Needed: the plate that carries a small gripper's two jaws and ties them to the servo that drives them. Datum: the wrist axis and the gripper's middle plane, forward is -x.

- Jaw pivots at (-33, 7) and (-33, -7), under the plate. Each jaw turns on a 5 mm bush. An M3 screw from above passes through plate and bush into a tapped keeper below the jaws, and clamps the bush against the underside.
- Servo: body 22.8 x 12.2 mm centred at x = -0.7, passing down through the plate. Its front ear rests on top, with a 2 mm screw at x = -14.6.
- Two cheeks, at y from 6.75 to 9.75 on each side, rest on top. Their blocks begin at x = -5 and limit the plate to the rear. From x = -9 to its block, the right cheek also has a lip under the plate, which holds it when the jaws are pushed up; the mouth between is 3.25 mm high.
- A front clamp on top has 3.2 mm holes at (-19.5, 5) and (-19.5, -5).
- The height between ear and bushes is 3 mm.
- Load: a stalled servo pushes the right jaw forward with 19 N. Knocks are likely.
- 2,000 a year.

The servo pushes the jaws away from itself with 19 N, and this plate closes that loop. It is 3 mm acrylic, which matches the height given and takes threads. Cast sheet sold as 3 mm can be too thick for the right cheek's 3.25 mm mouth, so it is gauged before it is cut: 2.8 to 3.1 mm will do, and leaves the right prong at least 0.15 mm of play.

Behind, the plate is 19.5 mm wide to match the outer faces of the cheeks. It forks round the servo in a 12.7 mm gap, and its two prongs, 3.4 mm wide, lie under the cheeks and end just short of their blocks. An M2 thread under the servo's front ear ties the plate straight to the servo. Two M3 threads take the clamp's screws, so no nuts hang below among the moving parts.

Ahead of the clamp the plate widens to 23.5 mm. The jaw holes are 3.2 mm, free for their screws, so no thread wedges the acrylic apart. With the edge 4.75 mm from each pivot, 3.15 mm of material stands round the holes, about a sheet's thickness. The front corners have a 3 mm radius.

CAD program (FreeCAD, mm):

```python
"""Palm. Widens ahead of the front clamp, round the jaws' pivots.

x and y are measured from the wrist axis and the gripper's middle plane; z = 0 is the plate's underside, 4.25 below the wrist axis.
"""

import FreeCAD as App
import Part
from FreeCAD import Vector

SHEET = 3
M2 = 2
M3 = 3
FREE_M3 = 3.2
GAP = 0.3  # between plates that move on each other
TAB_PLAY = 0.25
CORNER = 3
SERVO_L = 22.8
SERVO_W = 12.2
EAR_T = 2.5
EAR_PITCH = 27.8
SERVO_NOSE = 6.1
SERVO_CORNER = 0.6
HORN_Z = 15.1
SERVO_MID = SERVO_L / 2 - SERVO_NOSE
WINDOW = (SERVO_L + 0.5, SERVO_W + 0.5)
SIDE_Y = 21.3
SERVO_Y = SIDE_Y + SHEET + EAR_T
UPPER_R_Y = SERVO_Y - HORN_Z
CRANK_Y = -UPPER_R_Y - SHEET
DRIVE_ROD_Y = CRANK_Y + SHEET + GAP
FORE_L_Y = DRIVE_ROD_Y + SHEET + GAP
UPPER_L_Y = FORE_L_Y + SHEET + GAP
WEB_W = UPPER_R_Y - UPPER_L_Y - SHEET
HAND_W = WEB_W + 2 * SHEET
GRIP_SERVO_X = -6
CHEEK_L = 10
CLAMP_FRONT = -23.5
CLAMP_SCREW = (-19.5, 5)
JAW_X = -33
PALM_EDGE = 4.75
JAW_MODULE = 2
JAW_TEETH = 7
JAW_Y = JAW_MODULE * JAW_TEETH / 2


def holes(diameter, *points):
    return [Part.makeCylinder(diameter / 2, SHEET, Vector(x, y, 0)) for x, y in points]


def upright_edges(shape):
    return [e for e in shape.Edges if abs(e.CenterOfMass.z - SHEET / 2) < 1e-6]


def clamp_fork(end):
    """A plate from the cheeks' blocks to x = end, forked round one end of the gripper servo."""
    start = (CHEEK_L + TAB_PLAY) / 2 * (1 if end > 0 else -1)
    fork = Part.makeBox(abs(end - start), HAND_W, SHEET, Vector(min(start, end), -HAND_W / 2, 0))
    fork = fork.makeFillet(1, [e for e in upright_edges(fork) if abs(e.CenterOfMass.x - end) < 1e-6])
    length = SERVO_L + TAB_PLAY
    window = Part.makeBox(length, WINDOW[1], SHEET,
                          Vector(GRIP_SERVO_X + SERVO_MID - length / 2, -WINDOW[1] / 2, 0))
    window = window.makeFillet(SERVO_CORNER, upright_edges(window))
    return fork.cut(window)


CLAMP_SCREWS = [(CLAMP_SCREW[0], s * CLAMP_SCREW[1]) for s in (-1, 1)]
JAW_PIVOTS = [(JAW_X, s * JAW_Y) for s in (-1, 1)]
PALM_SCREW = (GRIP_SERVO_X + SERVO_MID - EAR_PITCH / 2, 0)  # the front ear's screw ties the palm to the servo that pushes on it

side = [(JAW_X - PALM_EDGE, JAW_Y + PALM_EDGE), (JAW_X + CORNER, JAW_Y + PALM_EDGE), (CLAMP_FRONT, HAND_W / 2)]
outline = [Vector(x, -y, 0) for x, y in side] + [Vector(x, y, 0) for x, y in side[::-1]]
palm = Part.Face(Part.makePolygon(outline + outline[:1])).extrude(Vector(0, 0, SHEET))
palm = palm.makeFillet(CORNER, [e for e in upright_edges(palm) if abs(e.CenterOfMass.x - side[0][0]) < 1e-6])
palm = palm.fuse(clamp_fork(JAW_X)).removeSplitter()
palm = palm.cut(holes(M3, *CLAMP_SCREWS) + holes(M2, PALM_SCREW) + holes(FREE_M3, *JAW_PIVOTS))

result = palm
Part.show(result)
```
